This is the soft running surface of a small roller in an omni wheel of 48 mm diameter, used on smooth indoor floors. It sits on a hard core of PA6, 19.5 mm long, 6 mm thick beside its middle and 5.6 mm at the ends, with a rib 7.6 mm across and about 2 mm wide at the middle. The core's axis lies 17.5 mm from the wheel's axis, in a gap 20 mm long. The wheel must roll without bumps: the next roller takes over 22.5 degrees round the wheel from this one's middle. The tyre must grip, must not creep on its core and must carry 29 N for a moment. 12,000 are needed a year.

Grip calls for an elastomer, and 12,000 a year call for a short cycle, so TPE is injected round the core. A grade made for PA6 bonds there, and the core's rib keys it against sliding along.

The outside is an arc of the wheel's own 24 mm radius. That makes the tyre 13 mm thick in the middle and about 9.5 mm where its end rounding begins. The handover point lies 24 × sin 22.5° = 9.2 mm from the middle, so the tyre is 19 mm long and just reaches past it. A 0.8 mm rounding takes off the corner, where tearing would start; it begins 9.0 mm from the middle and lowers the wheel by less than 0.01 mm at the handover.

The core stands out 0.25 mm at each end, so hard plastic, not rubber, rubs on the sides of the gap. There is 2.7 mm of TPE over the rib.

The model, in CadQuery:

```python
"""Roller tyre."""

import math
import cadquery as cq

WHEEL_D = 48
ROLLER_D, ROLLER_L, ROLLER_EDGE = 13, 19, 0.8
ROLLER_R = (WHEEL_D - ROLLER_D) / 2
CORE_L, CORE_D, CORE_END_D = 19.5, 6, 5.6
CORE_RIB_D, CORE_RIB_W = 7.6, 2


def make_roller_core():
    """A hard sleeve with a rib that keys the tyre; both halves taper from the middle."""
    half = [
        (CORE_RIB_D / 2 - 0.1, CORE_RIB_W / 2),
        (CORE_D / 2, CORE_RIB_W / 2 + 0.5),
        (CORE_END_D / 2, CORE_L / 2),
        (0, CORE_L / 2),
    ]
    lower = [(x, -z) for x, z in reversed(half)]
    return (
        cq.Workplane("XZ")
        .polyline(lower + [(CORE_RIB_D / 2, 0)] + half)
        .close()
        .revolve(360, (0, 0, 0), (0, 1, 0))
    )


def roller_barrel():
    """The roller's outside, an arc of the wheel's own circle."""
    # centre of the edge rounding, seen from the wheel's centre
    inner = WHEEL_D / 2 - ROLLER_EDGE
    cz = ROLLER_L / 2 - ROLLER_EDGE
    cx = math.sqrt(inner**2 - cz**2)
    end = cx - ROLLER_R
    # where the rounding meets the wheel's circle
    tx = cx * (WHEEL_D / 2) / inner - ROLLER_R
    tz = cz * (WHEEL_D / 2) / inner
    return (
        cq.Workplane("XZ")
        .moveTo(0, -ROLLER_L / 2)
        .lineTo(end, -ROLLER_L / 2)
        .tangentArcPoint((tx, -tz), relative=False)
        .threePointArc((ROLLER_D / 2, 0), (tx, tz))
        .tangentArcPoint((end, ROLLER_L / 2), relative=False)
        .lineTo(0, ROLLER_L / 2)
        .close()
        .revolve(360, (0, 0, 0), (0, 1, 0))
    )


core = make_roller_core()
tyre = roller_barrel().cut(core)

result = tyre
```
